A toy quadcopter flies inside a ball; this is the half that it lands on. The owner reaches through it to change the battery. Heights run from the joint plane toward the floor, radii from the ball's axis.

- Must pass a body 26 × 46 mm and an adult's fingers: at least 75 mm clear.
- Upper half: matching ring, outer radius 67, with a channel from radius 64.4 to 66.2. The halves must centre on each other.
- Four frame eyes on the joint plane: radius 63.4, at 45° and every 90°, 4 mm across, 3.8 high. Posts of the upper half pass through them to height 1.9 and take 1.2 × 4 screws.
- LED strips in the channel: 2.7 high, centred on the joint, between radii 65.45 and 66.15. Light must show through.
- Two frame feet in the channel, at 0° and 180° and 6.6 wide along it, reach height 1.8.
- 850 mm falls with a 36 g craft.
- Height at most 55 mm; 60,000 a year.

Natural PP bends without breaking and lets the light through. Injection moulding along the ball's axis forms the whole web in one pull, with 0.6° of draft on the window walls.

The ball ends in a hoop cut flat at 48.4 mm, so the craft stands level. The hoop is about 1.1 mm wide and leaves an opening of 85.6 mm, enough for fingers and the body together. The ribs are 0.95 mm thick and about 1 mm wide, to give way in a fall.

The ring has the same 1.8 mm channel as its neighbour, with 0.8 mm walls. Eight tabs stand 1.3 mm beyond the joint and run 0.1 mm from the other half's inner wall. They centre the halves and stay about 0.2 mm clear of the light strips. Four 4.3 mm sockets take the eyes, and 1.5 mm holes pass the screws.

The part in CadQuery (millimetres):

```python
"""Lower cage. Drawn dome upward, as it is moulded."""

import math
import cadquery as cq

DRAFT = 1
BALL_R, RIB_T, WEB_DRAFT = 65, 0.95, 0.6
RING_OUT, RING_IN, RING_H, RING_WALL, RING_EDGE = 67, 63.6, 2.7, 0.8, 0.9
CHANNEL_IN, CHANNEL_OUT, CHANNEL_H = RING_IN + RING_WALL, RING_OUT - RING_WALL, RING_H - RING_WALL
FOOT_H = 9.5  # the ribs thicken from here down to the ring
HOOP_IN, HOOP_OUT, HOOP_Z = 42.8, 44.4, 48.4
WINDOW_R = 0.6
SIDE_RIBS = [((65.8, 6.5), (56.6, 15), (44.2, 18.3), 1), ((48.3, 45.4), (46.2, 21.8), (33.2, 9.8), 1), ((58.8, 30.8), (57.4, 23), (56.2, 15.3), 0.9)]
CROSS_BARS = [((60.6, -11.8), (62.2, 0), (60.6, 11.8), 1.1), ((49.2, 34.3), (42.6, 42.6), (34.3, 49.2), 1.1)]
BAR_EDGES = [(0, 14.8, 17, 16), (45, 21.3, 23.4, 20)]  # each cross bar: direction, height of its lower edge, height and radius of its upper edge
EYE_R = 63.4
EYE_D = 4
LUG_D = 4.4
TAB_ANGLES, TAB_SPAN, TAB_T, TAB_H = (17, 73), 4, 0.75, 1.3  # they set the halves to each other
SMALL_CLEAR = 1.5

ORIGIN, UP = cq.Vector(0, 0, 0), cq.Vector(0, 0, 1)


def tan(angle):
    return math.tan(math.radians(angle))


def polar(radius, angle):
    return radius * math.cos(math.radians(angle)), radius * math.sin(math.radians(angle))


def quarters(shape, start=0):
    """Four copies of a shape around the axis."""
    return [shape.rotate(ORIGIN, UP, start + quarter) for quarter in range(0, 360, 90)]


def eye_pins(d, z0, z1):
    """A round post or hole at each of the four eyes."""
    return cq.Workplane(origin=(0, 0, z0)).polarArray(EYE_R, 45, 360, 4).circle(d / 2).extrude(z1 - z0)


def arc_wire(arcs):
    return cq.Wire.assembleEdges([cq.Edge.makeThreePointArc(*arc) for arc in arcs])


def head_to_tail(wire):
    """The sides of a closed wire in order, each as its start, middle and end."""
    rest = [tuple(edge.positionAt(t) for t in (0, 0.5, 1)) for edge in wire.Edges()]
    sides = [rest.pop(0)]
    while rest:
        end = sides[-1][2]
        rest.sort(key=lambda side: min((side[0] - end).Length, (side[2] - end).Length))
        side = rest.pop(0)
        sides.append(side if (side[0] - end).Length < (side[2] - end).Length else side[::-1])
    return sides


def rib_plan(start, middle, end, width):
    """One rib in the ring's plane; it is drawn wider by the draft that it loses on its way up to the ball."""
    arc, sides = cq.Edge.makeThreePointArc(cq.Vector(*start), cq.Vector(*middle), cq.Vector(*end)), []
    for way in (1, -1):
        side = []
        for t in (0, 0.5, 1):
            point = arc.positionAt(t)
            h = math.sqrt(max((BALL_R - RIB_T / 2) ** 2 - point.Length ** 2, 0))
            side.append(point + arc.tangentAt(t).cross(UP * way) * (width / 2 + h * tan(WEB_DRAFT)))
        sides.append(side)
    a, b = sides
    return cq.Face.makeFromWires(cq.Wire.assembleEdges([
        cq.Edge.makeThreePointArc(*a),
        cq.Edge.makeLine(a[2], b[2]),
        cq.Edge.makeThreePointArc(*b[::-1]),
        cq.Edge.makeLine(b[0], a[0]),
    ]))


def cage_windows(ribs, bars, opening):
    """The windows between the ribs, seen from above, with rounded corners."""
    strips = [rib_plan(*rib) for rib in ribs]
    strips += [strip.mirror("XZ") for strip in strips] + [rib_plan(*bar) for bar in bars]
    web = cq.Face.makeFromWires(cq.Wire.makeCircle(BALL_R + 0.3, ORIGIN, UP), [cq.Wire.makeCircle(opening, ORIGIN, UP)])
    for strip in strips:
        web = web.cut(*quarters(strip)).clean()
    windows = []
    for face in web.Faces():
        sides = [side for side in head_to_tail(face.outerWire())
                 if cq.Edge.makeLine(side[0], side[1]).Length() + cq.Edge.makeLine(side[1], side[2]).Length() > 1.6]
        corners = [(before[2] + side[0]) * 0.5 for before, side in zip(sides[-1:] + sides, sides)]
        window = cq.Face.makeFromWires(arc_wire((a, side[1], b) for side, a, b in zip(sides, corners, corners[1:] + corners)))
        windows.append(window.fillet2D(WINDOW_R, [v for v in window.Vertices() if v.Center().Length < BALL_R - 1]))
    return windows


def window_core(window):
    """The window drawn up from the ring through the ball, widening by the draft."""
    points, grow = head_to_tail(window.outerWire()), BALL_R * tan(WEB_DRAFT)
    if sum(a.cross(b).z + b.cross(c).z for a, b, c in points) < 0:
        grow = -grow
    sides = [cq.Edge.makeThreePointArc(*side) for side in points]

    def out(side, t):
        return side.tangentAt(t).cross(UP)

    mitres = [(out(a, 1) + out(b, 0)) * (1 / (1 + out(a, 1).dot(out(b, 0)))) for a, b in zip(sides[-1:] + sides, sides)]
    levels = []
    for z, by in ((RING_H, 0), (RING_H + BALL_R, grow)):
        corners = [side[0] + mitre * by + UP * z for side, mitre in zip(points, mitres)]
        middles = [side.positionAt(0.5) + out(side, 0.5) * by + UP * z for side in sides]
        levels.append(arc_wire(zip(corners, middles, corners[1:] + corners)))
    return cq.Solid.makeLoft(levels, True)


def ball_room():
    """What the ribs enclose."""
    inner = BALL_R - RIB_T
    foot = math.degrees(math.asin(FOOT_H / inner))
    return (
        cq.Workplane("XZ")
        .lineTo(RING_IN, 0)
        .lineTo(*polar(inner, foot))
        .threePointArc(polar(inner, (90 + foot) / 2), (0, inner))
        .close()
        .revolve(360, (0, 0, 0), (0, 1, 0))
    )


def cage_half(windows):
    """Web, ring channel and the four lugs that hold the arms' eyes."""
    dome = cq.Workplane().sphere(BALL_R, angle1=0, angle2=90).cut(ball_room()).rotate((0, 0, 0), (0, 0, 1), 3)
    web = dome.val().cut(*[window_core(window) for window in windows]).clean()
    for angle, low, high, radius in BAR_EDGES:
        spot = cq.Vertex.makeVertex(*polar(math.sqrt(BALL_R ** 2 - low ** 2), angle), 0)
        arch = min(windows, key=lambda window: window.distance(spot))
        below = window_core(arch).moved(cq.Location(cq.Vector(*polar(-0.8, angle)))).intersect(
            cq.Solid.makeCylinder(BALL_R, low - FOOT_H - 1, cq.Vector(0, 0, FOOT_H + 1)))
        web = web.cut(*quarters(below)).clean()
        above = (
            cq.Workplane("YZ", origin=(BALL_R - 7, 0, high + radius))
            .circle(radius)
            .extrude(8)
            .intersect(cq.Workplane().box(BALL_R + 1, 22, high + 6, centered=(False, True, False)))
        )
        web = web.cut(*quarters(above.val(), angle)).clean()
    ring = (
        cq.Workplane("XZ")
        .polyline([(RING_IN + 0.4, 0), (RING_OUT, 0), (RING_OUT - RING_H * tan(DRAFT), RING_H), (RING_IN + 0.4, RING_H)])
        .close()
        .revolve(360, (0, 0, 0), (0, 1, 0))
        .faces(">Z")
        .edges(cq.selectors.RadiusNthSelector(-1))
        .fillet(RING_EDGE)
    )
    channel = (
        cq.Workplane("XZ")
        .polyline([(CHANNEL_IN, 0), (CHANNEL_OUT, 0), (CHANNEL_OUT - 0.05, CHANNEL_H), (CHANNEL_IN + 0.05, CHANNEL_H)])
        .close()
        .revolve(360, (0, 0, 0), (0, 1, 0))
    )
    return (
        cq.Workplane(obj=web)
        .union(ring)
        .cut(channel)
        .union(eye_pins(LUG_D, CHANNEL_H, RING_H))
        .cut(eye_pins(EYE_D + 0.3, 0, CHANNEL_H))
    )


cage = (
    cage_half(cage_windows(SIDE_RIBS, CROSS_BARS, HOOP_OUT))
    .cut(cq.Workplane(origin=(0, 0, RING_H)).circle(HOOP_IN).extrude(BALL_R - RING_H))
    .cut(cq.Workplane(origin=(0, 0, HOOP_Z)).circle(BALL_R).extrude(BALL_R))
    .cut(eye_pins(SMALL_CLEAR, 0, RING_H))
)
tab = (
    cq.Workplane("XZ")
    .polyline([(CHANNEL_IN - 0.2, CHANNEL_H + 0.2), (CHANNEL_IN - 0.2, 0), (CHANNEL_IN + 0.1, 0), (CHANNEL_IN + 0.2, -TAB_H),
               (CHANNEL_IN + TAB_T + 0.05, -TAB_H), (CHANNEL_IN + TAB_T + 0.15, CHANNEL_H + 0.2)])
    .close()
    .revolve(TAB_SPAN, (0, 0, 0), (0, 1, 0))
)
for angle in (quarter + a for quarter in range(0, 360, 90) for a in TAB_ANGLES):
    cage = cage.union(tab.rotate((0, 0, 0), (0, 0, 1), angle - TAB_SPAN / 2))

result = cage
```
